- The outward-facing half of a toy robot's left upper arm, from shoulder to elbow.
- Datum: shoulder axis in the arm's seam plane.
- Inner half: has bosses for 2.6 mm screws, 5.2 mm across. One is 12.5 below and ends 6 mm short of the seam; one is 29 below and stands 1.2 over it. The screws enter from this half.
- Elbow axis: 49 below. The forearm's cheek lies 8.1 out (7.55 round the pivot) and carries a 6 mm pivot and a stop lug, 60° wide, between radii 5.2 and 7.8. The elbow must stop when straight and at 80° forward.
- A shoulder pad sits on top with two 3 mm pegs in the seam, 6 ahead and 6 behind.
- A bonded cover will hide the screws.
- Load: 45 N at the pivot, half of a 90 N pull.
- The toy's width of 195 limits it to 22.5 out.
- 100,000 a year.

ABS, moulded straight outward from the seam, with a 1.5 mm wall.

The elbow end is a hollow knuckle 19.4 mm across and 7.5 mm deep from the seam, which leaves 0.6 mm to the forearm's cheek and 0.05 round the pivot. Its wall has a 6.2 mm hole for the pivot; 45 N on it gives 45/(6 × 1.5) = 5 MPa. Round the hole is a curved slot for the lug. Its length is the lug's 60° plus 80° of travel and 0.6° of play, so its ends are the elbow's stops.

Both screws sit in 5.4 mm wells. The upper boss ends short of the seam, so that well reaches 7.2 mm over to meet it. Each well ends in a socket with 0.1 mm of play, which lines up the halves.

The pad's peg holes lie half in this piece, at the seam, so they need no side core. The shoulder is a drum that reaches 22.2 mm out.

The part in build123d (millimetres):

```python
"""Upper arm outer left."""

import math
from bisect import bisect
from functools import cache
from itertools import accumulate
from build123d import *

def tan(angle):
    return math.tan(math.radians(angle))


def flipped(outline):
    return [(-c[0], *c[1:]) for c in reversed(outline)]


def whole(half):
    """A symmetric outline from its half at +u."""
    return half + flipped([c for c in half if c[0]])


def rect(u0, u1, v0, v1, radius=0):
    return [(u0, v0, radius), (u1, v0, radius), (u1, v1, radius), (u0, v1, radius)]


def centred(rows):
    """Rows (station, half width, height, fullness) of a symmetric body."""
    return [(r[0], -r[1], r[1], *r[2:]) for r in rows]


THIN = 1.5  # wall
DRAFT = 1
CORE_DRAFT = 0.6  # ribs and bosses
PLAY = 0.2  # between mouldings that move
GLUE = 0.05  # bond line
PILOT_D = 2.1
SCREW_HOLE_D = 2.9
BOSS_D, WELL_D, WELL_FLOOR, WELL_WALL = 5.2, 5.4, 1.6, 1.1
BOSS_LENGTH = 13  # where a shell is deeper, the other half's well reaches over the seam to the boss
NEST, NEST_PLAY = 1.2, 0.1  # each boss enters a socket in that well, which locates the halves
LEAD_IN = 0.4  # at the mouths of bores and the ends of shafts
PEG_D = 3
ARM_LENGTH = 49
ELBOW_MOST = 80
SHOULDER = {1: [(18.6, 0), (18.2, 11, 25), (15, 22.2, 1.5), (0, 22.2)], -1: [(18.6, 0), (18.3, 8, 25), (16.4, 16.6, 1), (0, 16.6)]}
SHOULDER_SLOPE = {1: [(23.2, 2.5), (10, -18), (10, -30), (40, -30), (40, 2.5)], -1: [(17, 12), (10, -18), (10, -30), (40, -30), (40, 12)]}
BARREL_D, BARREL_END = 31, 20.5
ARM_NECK = centred([(-41, 10, 10.4, 2.7), (-24, 10, 10.4, 2.7), (-10, 10.8, 10.6, 2.7)])
ARM_BAND = centred([(-33.8, 12.2, 12.5, 2.7), (-22, 12.2, 12.5, 2.7)])
BAND_RIBS, BAND_RIB_W = {1: (9.3,), -1: (1.9, 5.6, 9.3)}, 2.4  # from the middle, fore and aft; the bonded cover hides the middle of the outer side
ARM_PANELS = [(whole([(7.6, -14.6, 0.8), (12.2, -2)]), 0.5), (whole([(4.8, -11, 0.6), (8.4, -2)]), 1)]
KNUCKLE_D, KNUCKLE_HALF, PIVOT_D = 20, 7.5, 6
STOP_R, STOP_SPAN = (5.2, 7.8), 60  # radii and angle of the lug on each cheek
ARM_SCREWS = [(0, -12.5, 19), (0, -29, 11)]
SLEEVE_D, SLEEVE_H, SLEEVE_RIBS = 9.4, 6.5, 6  # in the inner half only, round the spring that holds the shoulder: they carry its seat
SPIGOT_D = 6
FRONT = Plane.XZ  # u = x, v = z, heights forward
SIDE = Plane.YZ  # u = y, v = z, heights to the robot's left
PLAN = Plane.XY


def contour(outline, grow=0, height=0):
    """The outline as a wire at that height, set out by grow, with its corners rounded."""
    spots = [Vector(c[0], c[1], height) for c in outline]
    hand = math.copysign(1, sum(a.cross(b).Z for a, b in zip(spots, spots[1:] + spots[:1])))
    corners = []
    for k, spot in enumerate(spots):
        come, go = (spot - spots[k - 1]).normalized(), (spots[(k + 1) % len(spots)] - spot).normalized()
        turn = math.atan2(come.cross(go).Z, come.dot(go))
        spot += (come + go).cross(Vector(0, 0, hand)) * (grow / (1 + come.dot(go)))
        radius = outline[k][2] if len(outline[k]) > 2 else 0
        radius = radius and max(radius + grow * hand * math.copysign(1, turn), 0.2)
        reach = radius * math.tan(abs(turn) / 2)
        corners.append((spot - come * reach, spot + (go - come).normalized() * radius * (1 / math.cos(turn / 2) - 1), spot + go * reach, radius))
    edges = []
    for (start, middle, end, radius), following in zip(corners, corners[1:] + corners[:1]):
        edges += [Edge.make_three_point_arc(start, middle, end)] if radius else []
        edges.append(Edge.make_line(end, following[0]))
    return Wire(edges)


def prism(outline, start, end, on, draft=DRAFT, grow=0):
    """The outline, true at height start, drawn to height end and narrowing by the draft."""
    if not draft:
        return Solid.extrude(on * Face(contour(outline, grow, start)), on.z_dir * (end - start))
    return Solid.make_loft([on * contour(outline, grow, start), on * contour(outline, grow - abs(end - start) * tan(draft), end)], ruled=True)


def post(spot, d, start, end, on, draft=CORE_DRAFT):
    """A round post of diameter d at height start, narrowing by the draft towards height end."""
    length = abs(end - start)
    base = Plane(on.from_local_coords((*spot, start)), on.x_dir, on.z_dir * math.copysign(1, end - start))
    return Solid.make_cone(d / 2, d / 2 - length * tan(draft), length, base) if draft else Solid.make_cylinder(d / 2, length, base)


def turned(profile, on, spot=(0, 0), side=1):
    """The outline (radius, height) revolved about the normal through spot."""
    face = Plane.XZ * Face(contour([(c[0], side * c[1], *c[2:]) for c in profile]))
    return on.location * Pos(*spot) * Solid.revolve(face, 360, Axis.Z)


def half_section(station, u0, u1, height, fullness, crest, lean, tilt, side):
    """Half a superellipse over the parting plane; lean and tilt are the draft of its flanks and of its plane."""
    turns = [k * math.pi / 200 for k in range(201)]
    rise = [height * math.sin(t) ** (2 / fullness) if 0 < k < 200 else 0 for k, t in enumerate(turns)]
    fine = [(crest + ((u1 - crest - lean * w) if t < math.pi / 2 else (u0 - crest + lean * w)) * abs(math.cos(t)) ** (2 / fullness), station + tilt * w, side * w)
        for t, w in zip(turns, rise)]
    run = [0, *accumulate(math.dist(a, b) for a, b in zip(fine, fine[1:]))]
    spots = [(bisect(run, s := run[-1] * k / 14) - 1, s) for k in range(1, 14)]
    points = [fine[0], *(tuple(a + (b - a) * (s - run[i]) / (run[i + 1] - run[i]) for a, b in zip(fine[i], fine[i + 1])) for i, s in spots), fine[-1]]
    ways = [Vector(-lean, way * tilt, way * side).normalized() * (run[-1] / 14) for way in (1, -1)]
    return Wire([Edge.make_spline(points, ways, parameters=list(range(15)), scale=False), Edge.make_line(fine[-1], fine[0])])


def faired(rows, count):
    """Rows at even steps, on curves that pass through the given ones and never overshoot them."""
    steps = [math.hypot(b[0] - a[0], max(abs(q - p) for p, q in zip(a[1:4], b[1:4]))) for a, b in zip(rows, rows[1:])]
    rates = [[(q - p) / h for p, q in zip(a, b)] for a, b, h in zip(rows, rows[1:], steps)]
    slopes = [rates[0], *([2 * p * q / (p + q) if p * q > 0 else 0 for p, q in zip(a, b)] for a, b in zip(rates, rates[1:])), rates[-1]]
    run, out = [0, *accumulate(steps)], []
    for i in range(count):
        k = min(bisect(run, s := i * run[-1] / (count - 1)), len(steps)) - 1
        t, h = (s - run[k]) / steps[k], steps[k]
        out.append([(1 + 2 * t) * (1 - t) ** 2 * a + t * (1 - t) ** 2 * h * p + t * t * (3 - 2 * t) * b + t * t * (t - 1) * h * q
            for a, b, p, q in zip(rows[k], rows[k + 1], slopes[k], slopes[k + 1])])
    return out


def hull(rows, on, side, grow=0, count=16):
    """A smooth half body through the rows, on that side of the plane, set out by grow (in, if negative). Flanks and ends have draft."""
    fine = faired([(*r[:5], r[5] if len(r) > 5 else (r[1] + r[2]) / 2) for r in rows], 300)
    first, last, way, out = fine[0][0], fine[-1][0], math.copysign(1, grow), []
    for r in faired(fine, 40) if grow else ():  # a ball of radius grow rolls along each of the three profiles
        at = min(max(r[0] + min(grow, 0) * (2 * (r[0] - first) / (last - first) - 1), first), last)
        near = [(f, math.sqrt(grow**2 - (f[0] - at) ** 2)) for f in fine if abs(f[0] - at) < abs(grow)]
        out.append((at + max(grow, 0) * (2 * (at - first) / (last - first) - 1), *(s * max(s * f[i] + lift for f, lift in near) for i, s in ((1, -way), (2, way), (3, way))), *r[4:]))
    rows, wires = faired(out or fine, count), []
    for k, r in enumerate(rows):
        a, b = rows[max(k - 1, 0)], rows[min(k + 1, count - 1)]
        steep = min(math.hypot(1, max(abs(b[1] - a[1]), abs(b[2] - a[2])) / (b[0] - a[0])), 3)
        wires.append(on * half_section(*r, tan(1.5 * DRAFT) * steep, tan(DRAFT) * (1 - 2 * (r[0] - rows[0][0]) / (rows[-1][0] - rows[0][0])), side))
    return Solid.make_loft(wires)


def union(*solids):
    return solids[0].fuse(*solids[1:])


def common(a, *others):
    for b in others:
        a = Part(a.intersect(b).solids())
    return a


def bore(spot, d, mouth, end, on, draft=0, lead=LEAD_IN):
    """A hole of diameter d with a lead-in at its mouth, narrowing by the draft towards its end."""
    way = math.copysign(1, end - mouth)
    return turned([(0, mouth), (d / 2 + lead, mouth), (d / 2, mouth + way * lead), (d / 2 - abs(end - mouth) * tan(draft), end), (0, end)], on, spot)


def screw_boss(spot, start, end, on):
    return post(spot, BOSS_D, start, end, on, -CORE_DRAFT)


def pilot(spot, start, end, on):
    return bore(spot, PILOT_D, start, end, on, 0.55, 0.3)


def boss_top(screw):
    """How far from the seam the boss ends; below zero it stands over the seam."""
    return screw[2] - BOSS_LENGTH if screw[2] > BOSS_LENGTH else -NEST


def head_seat(screw):
    return WELL_FLOOR - boss_top(screw)


def shell_boss(screw, side, on, deep):
    return screw_boss(screw[:2], side * boss_top(screw), side * deep, on)


def shell_pilot(screw, side, on):
    return pilot(screw[:2], side * boss_top(screw), side * screw[2], on)


def well_tube(screw, side, on, deep):
    return post(screw[:2], WELL_D + 2 * WELL_WALL, -side * (boss_top(screw) + NEST), side * deep, on, -CORE_DRAFT)


def screw_well(screw, side, on, deep):
    """The counterbore that sinks a screw to its seat, and the hole through the floor."""
    seat = head_seat(screw)
    return [post(screw[:2], WELL_D, side * seat, side * deep, on, -CORE_DRAFT), post(screw[:2], SCREW_HOLE_D, side * (seat - WELL_FLOOR), side * (seat + 1), on, 0)]


def boss_socket(screw, side, on, play=NEST_PLAY):
    return bore(screw[:2], BOSS_D + play, -side * (boss_top(screw) + NEST), -side * boss_top(screw), on, 0, 0.3)


def over_seam(side, on, bosses=(), wells=()):
    """The parts of these screws' bosses and wells that stand in the other half."""
    return [*(shell_boss(p, side, on, 0) for p in bosses if boss_top(p) < 0), *(well_tube(p, side, on, 0) for p in wells if boss_top(p) > 0)]


def shoulder_drum(side, grow=0):
    return turned([(0, 0)] + [(c[0] and c[0] + grow, c[1] and c[1] + grow * (c[1] > 15), *c[2:]) for c in SHOULDER[side]], SIDE, side=side)


@cache
def upper_arm_form(side, grow=0):
    slope = [(side * x, z) for x, z in SHOULDER_SLOPE[side]]
    elbow = (0, -ARM_LENGTH)
    knuckle = prism(rect(-KNUCKLE_D / 2, KNUCKLE_D / 2, -ARM_LENGTH - KNUCKLE_D / 2, -ARM_LENGTH + 22, KNUCKLE_D / 2 - 0.3), 0, side * (KNUCKLE_HALF + grow), SIDE, DRAFT, grow - 0.3)
    neck = hull(ARM_NECK, SIDE, side, grow, 6) - post(elbow, KNUCKLE_D + 6.6 - 2 * grow, side * (KNUCKLE_HALF - 0.4 + grow), side * 15, SIDE, -DRAFT)
    parts = [shoulder_drum(side, grow) - prism(slope, -30, 30, FRONT, 0, -grow), neck, knuckle, hull(ARM_BAND, SIDE, side, grow, 3)]
    if side < 0:
        parts.append(post((0, 0), BARREL_D + 2 * grow, -2, -BARREL_END - grow, SIDE, DRAFT))
    return union(*parts)


@cache
def upper_arm_skin(side):
    panels = [common(shoulder_drum(side, lift), prism(outline, 5, 25, FRONT, 0)) for outline, lift in ARM_PANELS]
    plates = [common(hull(ARM_BAND, SIDE, side, 0.45, 3), prism(rect(-20, 20, -33.2, -22.6), 0, side * 6.5, SIDE))]
    ribs = [common(hull(ARM_BAND, SIDE, side, 0.35, 3), prism(rect(s * y - BAND_RIB_W / 2, s * y + BAND_RIB_W / 2, -33, -22.8), side * 7, side * 14, SIDE))
        for y in BAND_RIBS[side] for s in (1, -1)]
    return union(upper_arm_form(side), *plates, *ribs, *panels)


def pad_peg_holes():
    return [post((0, y), PEG_D + 2 * GLUE, 13, 22, PLAN, 0) for y in (-6, 6)]


def elbow_sector(side, radii, start, end, reach):
    """Part of a ring about the elbow, between two angles from straight down, and between two distances from the seam."""
    section = SIDE.location * Rot(0, 0, start - 90) * (Plane.XZ * Face(contour(rect(*radii, *(side * x for x in reach)))))
    return Solid.revolve(section, end - start, Axis.X)


def upper_arm_openings(side):
    inside, half = KNUCKLE_HALF - THIN - 0.1, STOP_SPAN / 2 + 0.3
    pivot = post((0, -ARM_LENGTH), PIVOT_D + PLAY, side * inside, side * 9, SIDE, 0)
    slot = Pos(0, 0, -ARM_LENGTH) * elbow_sector(side, (STOP_R[0] - PLAY, STOP_R[1] + PLAY), -ELBOW_MOST - half, half, (inside, 9))  # its ends stop the elbow
    if side < 0:
        return [pivot, slot, bore((0, 0), SPIGOT_D + PLAY, -BARREL_END, -BARREL_END + 2, SIDE, 0, 0.3)]
    return [pivot, slot, *(cut for p in ARM_SCREWS for cut in screw_well(p, 1, SIDE, 22))]


def spring_sleeve():
    """In the inner half only: takes the pull on the shoulder spring's seat out to the barrel when the arm is levered sideways"""
    floor = THIN - BARREL_END
    top = floor + SLEEVE_H
    ribs = [Rot(360 * k / SLEEVE_RIBS, 0, 0) * prism(rect(SLEEVE_D / 2, 16.2, -0.5, 0.5), top - 0.2, floor - 1, SIDE, -CORE_DRAFT) for k in range(SLEEVE_RIBS)]
    return union(post((0, 0), SLEEVE_D + 2.3, top, floor - 1, SIDE, -CORE_DRAFT), *ribs) - post((0, 0), SLEEVE_D, floor - 2, top + 1, SIDE, -CORE_DRAFT)


def upper_arm(side):
    with BuildPart() as room:
        add(upper_arm_form(side, -THIN))
        add([well_tube(p, 1, SIDE, 22) if side > 0 else shell_boss(p, -1, SIDE, 22) for p in ARM_SCREWS], mode=Mode.SUBTRACT)
        if side < 0:
            add(spring_sleeve(), mode=Mode.SUBTRACT)
    with BuildPart() as half:
        add(upper_arm_skin(side))
        add([room.part, *pad_peg_holes()], mode=Mode.SUBTRACT)
        add(over_seam(1, SIDE, wells=ARM_SCREWS) if side > 0 else over_seam(-1, SIDE, bosses=ARM_SCREWS))
        add(upper_arm_openings(side) + [boss_socket(p, 1, SIDE) if side > 0 else shell_pilot(p, -1, SIDE) for p in ARM_SCREWS], mode=Mode.SUBTRACT)
    return half.part


@cache
def make_upper_arm_outer_left():
    return upper_arm(1)


result = make_upper_arm_outer_left()
```
